Behind this door are the drain hose and wiring of an indoor robot, and on it sit the controls. Heights are above the floor. The body is a cone leaning in 4 degrees, with a radius of 237 mm at mid-door.

The door lies flush in a rebate 7 mm deep, from 260 to 562 mm high and 34.6 degrees either side of the middle. Two hinges with 25 mm knuckles stand at 315 and 507 mm on the right edge, seen from outside; their leaves are screwed to blocks bonded inside the door. Two M4 threads are in the body at the left edge, at 279 and 543 mm.

It carries a flat control plate, 127 × 93 mm, centred at 331 mm. Behind the plate are a 48 × 32 mm display body, 14 mm above its centre, and three switches, 16, 19 and 19 mm, at 40 mm pitch, 25 mm below it. At 420 mm sits a charging socket with a 60 mm flat flange, a 29.2 mm body and four screws on a 52 mm circle.

The tank's back is 204 mm behind the axis. Expect thumb pushes of 50 N and disinfectant wipes. 200 robots a year.

Flat fittings on a curved door are the problem. A 127 mm plate on this curve needs 8.5 mm of depth before its seat is flat, so the skin steps in 10 mm there. The 60 mm socket needs 2 mm and gets 2.5 mm.

Vacuum forming makes skin and recesses together from one ABS sheet, 3 mm thick, on a cheap tool. The recess walls lean, so the sheet releases, and they stiffen the area that takes the thumb pushes.

The door runs from 262 to 560 mm and 33.8 degrees each way. That leaves gaps of 2 mm at the ends for the scatter of a formed part. The sides are trimmed straight back and the rebate's walls point at the axis, so the gaps there narrow from about 3 mm at the skin to 1.3 mm at the door's back edge, and only that 1.3 mm is free for scatter.

Openings are trimmed afterwards: two 28 mm notches for the hinge knuckles, a 51 × 35 mm window for the display, and holes of 17, 20 and 20 mm for the switches. These are looser than the fittings, because the control plate locates them. Two 4.5 mm holes take the closing screws.

CAD program (FreeCAD, mm):

```python
"""Rear door."""

import math
import FreeCAD as App
import Part
from FreeCAD import Vector

CLEARANCE = {3: 3.4, 4: 4.5, 5: 5.5, 6: 6.6, 8: 9, 10: 11}  # ISO 273 medium
BODY_Z, BODY_R, BODY_DRAFT = 197, 252, 4
DISC_D = 60
DISC_PCD = 52
DOOR = (262, 560, 33.8)  # bottom, top, and half the angle that it spans
DOOR_T = 3
DOOR_CORNER = 16
HINGE_IN = 3
HINGE_L = 25
HINGE_FROM_END = 53
DOOR_SCREW_IN, DOOR_SCREW_FROM_END = 3.4, 17  # degrees from the free edge; mm from top and bottom
PANEL_Z = 331
PANEL = (127, 93)
PANEL_R = 12
PANEL_DEPTH = 10
PANEL_ROOT = 2
DISPLAY_BODY = (48, 32)
DISPLAY_Y = 14
BUTTON_Y, BUTTON_PITCH, BUTTON_HOLES = -25, 40, (16.2, 19.2, 19.2)  # stop, start, key
SOCKET_Z, SOCKET_DEPTH, SOCKET_HOLE = 420, 2.5, 30


def sin(degrees):
    return math.sin(math.radians(degrees))


def cos(degrees):
    return math.cos(math.radians(degrees))


def tan(degrees):
    return math.tan(math.radians(degrees))


def ring(diameter, count, start=0):
    return [(diameter / 2 * cos(start + 360 * k / count), diameter / 2 * sin(start + 360 * k / count)) for k in range(count)]


def body_r(z):
    return BODY_R - (z - BODY_Z) * tan(BODY_DRAFT)


def frame(origin, x_dir, normal):
    return App.Placement(origin, App.Rotation(x_dir, normal.cross(x_dir), normal, "ZXY"))


def shifted(place, x, y):
    return place * App.Placement(Vector(x, y, 0), App.Rotation())


def on_cone(radius, draft, bearing, z, out=0):
    """A place on a cone, with z outward and y up the slope. Bearings run from the front toward +x."""
    normal = Vector(sin(bearing) * cos(draft), cos(bearing) * cos(draft), sin(draft))
    origin = Vector(radius * sin(bearing), radius * cos(bearing), z) + normal * out
    return frame(origin, Vector(-cos(bearing), sin(bearing), 0), normal)


def on_body(bearing, z, out=0):
    return on_cone(body_r(z), BODY_DRAFT, bearing, z, out)


def facing():
    """The upright plane through the robot's axis that looks along +y."""
    return frame(Vector(0, 0, 0), Vector(-1, 0, 0), Vector(0, 1, 0))


def rounded_rectangle(width, height, radius, z=0):
    x, y = width / 2 - radius, height / 2 - radius
    up = Vector(0, 0, 1)
    return Part.Wire([
        Part.makeCircle(radius, Vector(x, y, z), up, 0, 90),
        Part.makeLine(Vector(x, y + radius, z), Vector(-x, y + radius, z)),
        Part.makeCircle(radius, Vector(-x, y, z), up, 90, 180),
        Part.makeLine(Vector(-x - radius, y, z), Vector(-x - radius, -y, z)),
        Part.makeCircle(radius, Vector(-x, -y, z), up, 180, 270),
        Part.makeLine(Vector(-x, -y - radius, z), Vector(x, -y - radius, z)),
        Part.makeCircle(radius, Vector(x, -y, z), up, 270, 360),
        Part.makeLine(Vector(x + radius, -y, z), Vector(x + radius, y, z)),
    ])


def bore(d, depth, above=1):
    return Part.makeCylinder(d / 2, depth + above, Vector(0, 0, -depth))


def door_outline():
    """The door's outline, as seen from in front, drawn out to a solid."""
    low, high, half = DOOR
    side = [(body_r(z) * sin(half), z) for z in (low, high)]
    corners = [Vector(x, 0, z) for x, z in side] + [Vector(-x, 0, z) for x, z in side[::-1]]
    outline = Part.Face(Part.makePolygon(corners + corners[:1])).extrude(Vector(0, 300, 0))
    return outline.makeFillet(DOOR_CORNER, [e for e in outline.Edges if abs(e.CenterOfMass.y - 150) < 1])


def hinge_places():
    """On the skin, just inside the door's edge, with y along the pin."""
    low, high, half = DOOR
    bearing = math.degrees(HINGE_IN / body_r((low + high) / 2)) - half
    return [on_body(bearing, z) for z in (low + HINGE_FROM_END, high - HINGE_FROM_END)]


def door_screw_places():
    low, high, half = DOOR
    return [on_body(half - DOOR_SCREW_IN, z) for z in (low + DOOR_SCREW_FROM_END, high - DOOR_SCREW_FROM_END)]


def panel_recess(inset):
    grow = inset * (1 - sin(4)) / cos(4)  # of the floor's outline, as the drafted walls and the floor move out by inset
    width, height = PANEL[0] + 2 * (PANEL_ROOT + grow), PANEL[1] + 2 * (PANEL_ROOT + grow)
    radius = PANEL_R + PANEL_ROOT + grow
    depth = 20 + inset
    flare = depth * tan(4)
    recess = Part.makeLoft([
        rounded_rectangle(width, height, radius),
        rounded_rectangle(width + 2 * flare, height + 2 * flare, radius + flare, depth),
    ], True, True)
    recess = recess.makeFillet(PANEL_ROOT + inset, [e for e in recess.Edges if abs(e.CenterOfMass.z) < 0.01])
    return recess.transformed(on_body(0, PANEL_Z, -PANEL_DEPTH - inset).toMatrix())


def door_form(inset):
    """All that lies behind a door's skin."""
    low, high = DOOR[0] - 20, DOOR[1] + 20
    skin_in = inset / cos(BODY_DRAFT)
    form = Part.makeCone(body_r(low) - skin_in, body_r(high) - skin_in, high - low, Vector(0, 0, low))
    socket = Part.makeCone(DISC_D / 2 + 0.5 + inset / 2, DISC_D / 2 + 10.5 + inset / 2, 10)
    socket = socket.transformed(on_body(0, SOCKET_Z, -SOCKET_DEPTH - inset).toMatrix())
    return form.cut(panel_recess(inset)).cut(socket)


def hinge_notches():
    """Room for the knuckles in the door's edge, as seen from in front of it."""
    notches = []
    for place in hinge_places():
        corner = place.multVec(Vector(-7, 0, 0))
        lean = App.Rotation(Vector(0, 0, 1), BODY_DRAFT * sin(DOOR[2]))
        notch = Part.Face(rounded_rectangle(20, HINGE_L + 3, 2.5)).extrude(Vector(0, 0, 300))
        at = shifted(facing() * App.Placement(Vector(-corner.x, corner.z, 0), lean), 10, 0)
        notches.append(notch.transformed(at.toMatrix()))
    return notches


def door_blank():
    blank = door_form(0).cut(door_form(DOOR_T)).common(door_outline())
    for notch in hinge_notches():
        blank = blank.cut(notch)
    return blank


def display_opening():
    middle = PANEL_PLACE.multVec(Vector(0, DISPLAY_Y, -DOOR_T / 2))
    opening = Part.Face(rounded_rectangle(DISPLAY_BODY[0] + 3, DISPLAY_BODY[1] + 3, 2.5)).extrude(Vector(0, 0, 300))
    return opening.transformed(shifted(facing(), 0, middle.z).toMatrix())


PANEL_PLACE, SOCKET_PLACE = on_body(0, PANEL_Z, -PANEL_DEPTH), on_body(0, SOCKET_Z, -SOCKET_DEPTH)
BUTTONS = [((k - 1) * BUTTON_PITCH, BUTTON_Y) for k in range(3)]
SOCKET_SCREW_PLACES = [shifted(SOCKET_PLACE, x, y) for x, y in ring(DISC_PCD, 4, 45)]
DOOR_HOLES = [(2.9, SOCKET_SCREW_PLACES), (CLEARANCE[4], door_screw_places()), (SOCKET_HOLE, [SOCKET_PLACE]),
              *[(math.ceil(d), [shifted(PANEL_PLACE, *at)]) for d, at in zip(BUTTON_HOLES, BUTTONS)]]


def make_rear_door():
    door = door_blank().cut(display_opening())
    for d, places in DOOR_HOLES:
        for place in places:
            door = door.cut(bore(d, DOOR_T + 1).transformed(place.toMatrix()))
    return door.removeSplitter()


result = make_rear_door()
Part.show(result)
```
